The air manifold of a rehabilitation glove is an ABS bar with a bore right through it. Both ends of the bore must be closed for good.

- Bore: 4.0 mm at each mouth, narrowing by 0.02 mm in diameter per millimetre of depth.
- Bar: 6.6 mm outside diameter, with flat ends.
- The nearest air passage opens about 1.7 mm in from the mouth; do not block it.
- A cover wall stands about 1.2 mm beyond each end of the bar.
- Pressure runs from -30 to +70 kPa, several times a minute.
- The part is put in by hand and never removed.
- Quantity: 100,000 a year.

At 70 kPa the air pushes on the 4 mm bore with only 0.9 N, so a bonded plug is enough and no thread or seal ring is needed. ABS matches the bar and takes the same adhesive. The part is injection moulded, parted under its flange.

The shank is 3.8 mm in diameter, which leaves 0.1 mm a side for adhesive. It is 1.5 mm long, so it stops short of the first passage. A 0.3 mm chamfer leads it in. The straight part gives about 14 mm² of bond, loaded at some 0.06 MPa.

The flange is 4.6 mm across and 0.9 mm thick. It sets the depth, gives fingers something to hold, and stays inside the 1.2 mm left by the cover.

The model, in CadQuery:

```python
"""Manifold bung."""

import cadquery as cq

GLUE = 0.1  # play a side in glued seats
BAR_BORE = 4
BUNG_L = 1.5

r = BAR_BORE / 2 - GLUE
bung = (
    cq.Workplane("XY")
    .circle(r + 0.4)
    .extrude(0.9)
    .faces("<Z")
    .workplane(origin=(0, 0, 0))
    .circle(r)
    .extrude(BUNG_L)
    .faces("<Z")
    .chamfer(0.3)
)

result = bung
```
